In a robot joint, this part closes the rear of the motor housing and carries the rotor shaft's rear bearing, at 3,000 rpm. The housing is 86 mm outside and bored 69 mm. Measured from its rear face, the bearing (25 x 37 x 7 mm) starts 1.5 mm inside, and the brake's seat lies 8 mm behind. A wave washer, 0.8 mm high when fitted, must press on the bearing's outer ring from behind. Three M4 screws on a 77.5 mm circle, at 0°, 120° and 240°, clamp brake, part and housing together. Three M3 spacers for a circuit board stand behind it on a 64 mm circle, at 60°, 180° and 300°. A motor lead 3 mm thick passes at 210°, near the rim. Fifteen a year.

Bearing seat and housing pilot must share one axis, or the rotor runs out of centre in its stator. The part is therefore turned from 6061-T6 bar, then drilled and notched.

A pilot of 68.95 mm enters the housing by 1.5 mm, and the 8 mm flange covers it out to 86 mm. The bearing goes in from the motor side. Its seat is 37.012 mm, so the outer ring can slide and the wave washer can take up the play of both rotor bearings.

Behind the washer a lip remains, 1.7 mm thick and open to 32.9 mm. It backs the washer near its outside and stays clear of the turning shaft.

The clamping screws pass through 4.5 mm holes. The spacers' M3 threads run through the full 9.5 mm, since they lie within the pilot. A notch 5 mm wide, open to the rim, lets the lead be laid in from the side.

CAD program (build123d, mm):

```python
"""Large rear shield. Z points rearward; the motor housing's rear face lies at z = 91, the brake's seat at z = 99."""

import math
from collections import namedtuple
from itertools import groupby
from types import SimpleNamespace
from build123d import *

spigot_play = 0.05
bearing_fit = 0.012
diamond_d = 4
diamond_shank_d = 3
large = SimpleNamespace(  # J1 to J3
    name="Large", r=58, port_r=56.5, port_z=72, port_x=76.4, blend=7, seam_z=104, seam_angle=35, taper_z=62, cap_end=148, crown_r=42, crown_edge=7, hoof_z=82,
    wall=4.5, port_room_r=49, flange_z=20, flange_t=9, bearing_d=107, bearing_z=3, race_d=78, race_z=3, body_d=86, cup_d=62, wave_w=11,
    bolt=5, bolt_circle=96.5, bolts=8, bolt_length=20, out_bolt=6, out_circle=56, out_bolts=8, out_thread=11, pilot_d=30, race_pin=diamond_d,
    motor_z=48, motor_length=43, shaft_d=25, shaft_bore=19.5, collar_d=28, ball_d=37, ball_w=7, ball_split=28.8, clip_groove_d=38.5, stator_d=69, stack=22, winding=3.5, rotor_d=41,
    shield_t=8, tie=4, tie_circle=77.5, tie_length=60, brake_d=56, brake_length=15, brake_hub=9, spacer_r=32, spacer=20, post=20, board_d=80, tube_d=18, tube_wall=1.5, bush=10, hoof_screw=16,
    disc_d=34.5, track_r=13.48, plug_r=31, plug_height=5.2, phase_angle=225, lead=3, harness=5, dive=90,
)
small = SimpleNamespace(  # J4 to J6
    name="Small", r=39, port_r=37.5, port_z=60, port_x=50.7, blend=3, seam_z=66, seam_angle=45, taper_z=56, cap_end=107, crown_r=33, crown_edge=7, hoof_z=45,
    wall=3.8, port_room_r=33, flange_z=14, flange_t=7, bearing_d=70, bearing_z=2, race_d=49, race_z=0, body_d=54, cup_d=36, wave_w=7,
    bolt=3, bolt_circle=62, bolts=6, bolt_length=16, out_bolt=4, out_circle=38, out_bolts=6, out_thread=8, pilot_d=24, race_pin=diamond_shank_d,
    motor_z=32, motor_length=30, shaft_d=15, shaft_bore=11, collar_d=17.5, ball_d=24, ball_w=5, ball_split=17.9, clip_groove_d=25.2, stator_d=38, stack=14, winding=2.5, rotor_d=23,
    shield_t=6, tie=3, tie_circle=46, tie_length=45, brake_d=36, brake_length=10, brake_hub=6, spacer_r=22, spacer=15, post=12, board_d=53, tube_d=10, tube_wall=1, bush=8, hoof_screw=12,
    disc_d=30, track_r=11.24, plug_r=20.3, plug_height=9.8, phase_angle=240, lead=2, harness=4, dive=60,
)
bearing_lip = 1.5
board_t = 1.6
preload_t = 0.8
clip_t = 1.2
tube_lip = 1.5
encoder_t, disc_t, disc_gap = 7, 1.5, 1.3  # the discs run 0.4 over their sensor chips
tie_angles = (0, 120, 240)
spacer_angles = (60, 300, 180)
lead_angle = 210
for j in (large, small):
    j.room_r = j.r - j.wall
    j.seat_r, j.slip_r = (j.ball_d - bearing_fit) / 2, (j.ball_d + bearing_fit) / 2
    j.shield_z = j.motor_z + j.motor_length
    j.clip_z = j.motor_z + j.ball_w
    j.bulkhead_z = j.clip_z + clip_t + bearing_lip
    j.stack_z = j.bulkhead_z + j.winding + 1
    j.brake_z = j.shield_z + j.shield_t
    j.board_z = j.brake_z + j.spacer
    j.post_z = j.board_z + board_t + j.post
    j.wave_z = j.motor_z - bearing_lip - 1 - j.wave_w
    j.shaft_end = j.board_z - disc_gap - disc_t
    j.encoder_z = j.board_z + board_t + disc_gap
    j.tube_end = j.encoder_z + encoder_t - tube_lip
pitch_of = {3: 0.5, 4: 0.7, 5: 0.8, 6: 1, 8: 1.25, 10: 1.5, 12: 1.5, 20: 1.5}
clearance = {3: 3.4, 4: 4.5, 5: 5.5, 6: 6.6, 8: 9, 10: 11}
down = (0, 0, -1)
Bore = namedtuple("Bore", "at along d depth kind sink pitch", defaults=("plain", 0, 0))


def polar(r, angle, z=0):
    return (r * math.cos(math.radians(angle)), r * math.sin(math.radians(angle)), z)


def bolt_circle(circle, angles, z, along, *size):
    return [Bore(polar(circle / 2, a, z), along, *size) for a in angles]


def mouth(hole, below=0):
    """Where a screw's head bears at this hole, its shank pointing in."""
    return Location(Plane(Vector(hole.at) + Vector(hole.along) * below, z_dir=-Vector(hole.along)))


def drilled_depth(hole):
    """To where the drill's full diameter goes."""
    return hole.depth + {"blind": 2.5 * (hole.pitch or pitch_of.get(hole.d, 0)), "dowel": 0.6}.get(hole.kind, 0)


def drill_size(hole):
    if hole.kind in ("tapped", "blind"):
        return round(hole.d - (hole.pitch or pitch_of[hole.d]) + 0.001, 1)
    return round(hole.d - 0.2, 1) if hole.kind in ("reamed", "dowel") else hole.d


def drill(holes):
    """Cuts the holes in the part that is being built."""
    hanging = (Align.CENTER, Align.CENTER, Align.MAX)
    for _, same in groupby(holes, key=lambda h: h[2:]):
        same = list(same)
        h, core = same[0], drill_size(same[0]) / 2
        lead = 0 if h.kind == "seat" else 0.2
        with Locations(*[mouth(k, -lead) for k in same]):
            Cylinder(h.d / 2, h.depth + lead, align=hanging, mode=Mode.SUBTRACT)
            if h.sink:
                Cone(h.d / 2 - lead, h.sink / 2 + lead, (h.sink - h.d) / 2 + 2 * lead, align=hanging, mode=Mode.SUBTRACT)
            if h.kind in ("blind", "dowel"):
                Cylinder(core, drilled_depth(h) + lead, align=hanging, mode=Mode.SUBTRACT)
                with Locations((0, 0, -drilled_depth(h) - lead)):
                    Cone(0.1, core, 0.6 * (core - 0.1), align=hanging, mode=Mode.SUBTRACT)


def outline(points, plane=Plane.XY):
    """A face through the points; a third number rounds that corner."""
    with BuildSketch(plane) as sketch:
        with BuildLine():
            Polyline(*[p[:2] for p in points], close=True)
        make_face()
        for x, y, radius in (p for p in points if len(p) == 3):
            fillet(sketch.vertices().sort_by_distance((x, y, 0))[0], radius)
    return sketch.sketch


def broken(points):
    """The points with each corner that is marked (r, z, "c", size) chamfered."""
    out = []
    for before, p, after in zip(points[-1:] + points[:-1], points, points[1:] + points[:1]):
        if len(p) == 4:
            out += [(Vector(p[:2]) + (Vector(q[:2]) - Vector(p[:2])).normalized() * p[3]) for q in (before, after)]
            out[-2:] = [(v.X, v.Y) for v in out[-2:]]
        else:
            out.append(p)
    return out


def edge(r, z, size=0.5):
    return (r, z, "c", size)


def turn(profile, mode=Mode.ADD):
    """Revolves a half section of (radius, z) about Z."""
    revolve(outline(broken(profile), Plane.XZ), Axis.Z, mode=mode)


def tie_holes(j, z, depth):
    return bolt_circle(j.tie_circle, tie_angles, z, down, clearance[j.tie], depth)


def lead_z(j):
    return j.shield_z - bearing_lip - j.lead


def lead_slot(j):
    """The way of the motor's lead, out through the housing's rear face and up past the shield: width, floor, and middle of the notch's round end."""
    width = j.lead + 2
    return width, lead_z(j) - j.lead / 2 - 0.5, j.body_d / 2 - 1.5 * j.lead + 0.5


def cut_lead_slot(j, r, z0, z1):
    with BuildSketch(Plane(polar(r + 10, lead_angle, z0))) as slot:
        SlotCenterToCenter(20, lead_slot(j)[0], rotation=lead_angle)
    extrude(slot.sketch, z1 - z0, mode=Mode.SUBTRACT)


def shield_profile(j):
    lip, pilot, front = (j.ball_d + j.ball_split) / 4, (j.stator_d - spigot_play) / 2, j.shield_z - bearing_lip
    floor = front + j.ball_w + preload_t
    return [edge(j.slip_r, front), edge(pilot, front), (pilot, j.shield_z), edge(j.body_d / 2, j.shield_z), edge(j.body_d / 2, j.brake_z), edge(lip, j.brake_z), (lip, floor), (j.slip_r, floor)]


def spacer_taps(j):
    return bolt_circle(2 * j.spacer_r, spacer_angles, j.brake_z, down, 3, j.shield_t + bearing_lip, "tapped")


j = large

with BuildPart() as shield:
    turn(shield_profile(j))
    cut_lead_slot(j, lead_slot(j)[2], j.shield_z, j.brake_z)
    drill(tie_holes(j, j.brake_z, j.shield_t) + spacer_taps(j))

result = shield.part
```
